A calf cuff must move up and down a 20 mm square tube with 3 mm corners and lock there by hand; this piece joins the two. From the tube's axis, the cuff's flat outer face lies 15.5 mm toward the leg and is held by two M3 screws, 5 mm forward and 5 mm rearward of the axis at the piece's mid-height, while a bought M4 cam lever with 1.3 mm of closing travel works on the opposite side. The cuff's strap, 1 mm thick, lies on the cuff's outer face from 10 mm forward of the axis, and must pass between cuff and piece. On stairs the cuff pushes with up to 136 N at 85 mm from the tube, which is 12 N m of twist. It is worn in sweat and rain, at 100 a year.

Twist is the load that matters, so the collar fits the square tube without play fore and aft and turns its flats against it. Across, it has 0.2 mm a side, so that it slides once the lever is open.

It is printed in PA12 with the bore upright, which lays the clamp's pull along the layers. The body is 29 x 27 x 17 mm, with a 2.4 mm slit on the outer side between two ribbed 5 mm lugs. Toward the leg a land 18 mm wide and 16 mm high stands 2 mm proud and gives the cuff a broad seat against twist. Two holes of 4 mm, 4.3 mm deep, take melted-in M3 inserts. They go on at 3.4 mm into the bore, so that displaced nylon has somewhere to go.

CAD program (FreeCAD, mm):

```python
"""Cuff collar."""

import math

import FreeCAD as App
import Part
from FreeCAD import Vector

TUBE, TUBE_R = 20, 3
SLIDE_PLAY = 0.2
LEAD_IN = 0.5
JAW_BITE = 0.02  # fore and aft the slit collars have no play: open, they spring apart and slide with a light drag
COLLAR_L, COLLAR_W, COLLAR_H, COLLAR_R = 29, 27, 17, 3
SLIT, LUG_T, LUG_TIP, RIB_T, RIB_REAR = 2.4, 5, -26, 2.3, -13.6
CLAMP_Y, CLAMP_HOLE = -20.5, 4.5
FOOT_W, CUFF_SCREW_X, INSERT_D, INSERT_DEPTH = 18, 5, 4, 4.3  # under each insert a screw's clearance hole goes on through the wall, and takes the melt
LUG_X = SLIT / 2 + LUG_T
SHELL_Y = 15.5
CUFF_HOLE = 3.4


def arc(x, y, z, radius, start, end):
    return Part.makeCircle(radius, Vector(x, y, z), Vector(0, 0, 1), start, end)


def span(x0, x1, y0, y1, radius=0, z=0):
    """A rectangle between its limits."""
    if not radius:
        points = [Vector(x0, y0, z), Vector(x1, y0, z), Vector(x1, y1, z), Vector(x0, y1, z)]
        return Part.Face(Part.makePolygon(points + points[:1]))
    corners = [
        arc(x1 - radius, y1 - radius, z, radius, 0, 90),
        arc(x0 + radius, y1 - radius, z, radius, 90, 180),
        arc(x0 + radius, y0 + radius, z, radius, 180, 270),
        arc(x1 - radius, y0 + radius, z, radius, 270, 360),
    ]
    edges = []
    for corner, following in zip(corners, corners[1:] + corners[:1]):
        edges += [corner, Part.makeLine(corner.Vertexes[-1].Point, following.Vertexes[0].Point)]
    return Part.Face(Part.Wire(edges))


def block(x0, x1, y0, y1, half_height, radius=0):
    """A span extruded by half_height up and down."""
    return span(x0, x1, y0, y1, radius, -half_height).extrude(Vector(0, 0, 2 * half_height))


def tube_way(height, fore, side):
    """The room of the tube in a collar, with its play fore and aft and to each side, and a lead-in at each mouth."""
    sections = []
    for z, flare in ((-height / 2, LEAD_IN), (LEAD_IN - height / 2, 0), (height / 2 - LEAD_IN, 0), (height / 2, LEAD_IN)):
        x, y = TUBE / 2 + fore + flare, TUBE / 2 + side + flare
        sections.append(span(-x, x, -y, y, TUBE_R + fore + flare, z).OuterWire)
    return Part.makeLoft(sections, True, True)


def slit_collar(front, front_r):
    """A collar that reaches to x = front, slit on the outer side between two ribbed lugs."""
    side, rear, bottom = -COLLAR_W / 2, -COLLAR_L / 2, -COLLAR_H / 2

    # the rear corner's arc ends where it meets the rib
    rib_angle = math.degrees(math.acos((rear + COLLAR_R - RIB_REAR) / COLLAR_R))
    rib_corner = arc(rear + COLLAR_R, side + COLLAR_R, bottom, COLLAR_R, 180, 180 + rib_angle)
    lugs = Part.makePolygon([
        rib_corner.Vertexes[-1].Point,
        Vector(RIB_REAR, side, bottom),
        Vector(-LUG_X, LUG_TIP, bottom),
        Vector(LUG_X, LUG_TIP, bottom),
        Vector(front, side, bottom),
        Vector(front, -side - front_r, bottom),
    ])
    plan = Part.Wire(
        [Part.makeLine(Vector(rear, -side - COLLAR_R, bottom), Vector(rear, side + COLLAR_R, bottom)), rib_corner]
        + lugs.Edges
        + [
            arc(front - front_r, -side - front_r, bottom, front_r, 0, 90),
            Part.makeLine(Vector(front - front_r, -side, bottom), Vector(rear + COLLAR_R, -side, bottom)),
            arc(rear + COLLAR_R, -side - COLLAR_R, bottom, COLLAR_R, 90, 180),
        ]
    )
    collar = Part.Face(plan).extrude(Vector(0, 0, COLLAR_H))
    rims = [e for e in collar.Edges if abs(abs(e.CenterOfMass.z) - COLLAR_H / 2) < 1e-4]
    collar = collar.makeChamfer(LEAD_IN, rims)

    pocket_h = COLLAR_H / 2 - RIB_T
    pockets = block(-COLLAR_L, COLLAR_L, LUG_TIP - 1, side + COLLAR_R, pocket_h)
    pockets = pockets.cut(block(-LUG_X, LUG_X, LUG_TIP - 1, 0, pocket_h))
    pockets = pockets.cut(block(rear, 0, side, -side, pocket_h, COLLAR_R))
    pockets = pockets.cut(block(0, front, side, -side, pocket_h, front_r))
    collar = collar.cut(pockets)

    collar = collar.cut(block(-SLIT / 2, SLIT / 2, LUG_TIP, 0, COLLAR_H))
    collar = collar.cut(tube_way(COLLAR_H, -JAW_BITE, SLIDE_PLAY))
    clamp_hole = Part.makeCylinder(CLAMP_HOLE / 2, 2 * LUG_X, Vector(-LUG_X, CLAMP_Y, 0), Vector(1, 0, 0))
    return collar.cut(clamp_hole).removeSplitter()


def cuff_foot(height):
    """The land on which the cuff is screwed; the strap passes beside it."""
    return block(-FOOT_W / 2, FOOT_W / 2, COLLAR_W / 2 - 1, SHELL_Y, height / 2 - LEAD_IN)


def insert_holes():
    holes = []
    for d, depth in ((INSERT_D, INSERT_DEPTH), (CUFF_HOLE, SHELL_Y - TUBE / 2)):
        for x in (-CUFF_SCREW_X, CUFF_SCREW_X):
            holes.append(Part.makeCylinder(d / 2, depth, Vector(x, SHELL_Y, 0), Vector(0, -1, 0)))
    return holes[0].multiFuse(holes[1:])


part = slit_collar(COLLAR_L / 2, COLLAR_R)
part = part.fuse(cuff_foot(COLLAR_H)).removeSplitter()
part = part.cut(insert_holes())

result = part.removeSplitter()
Part.show(result)
```
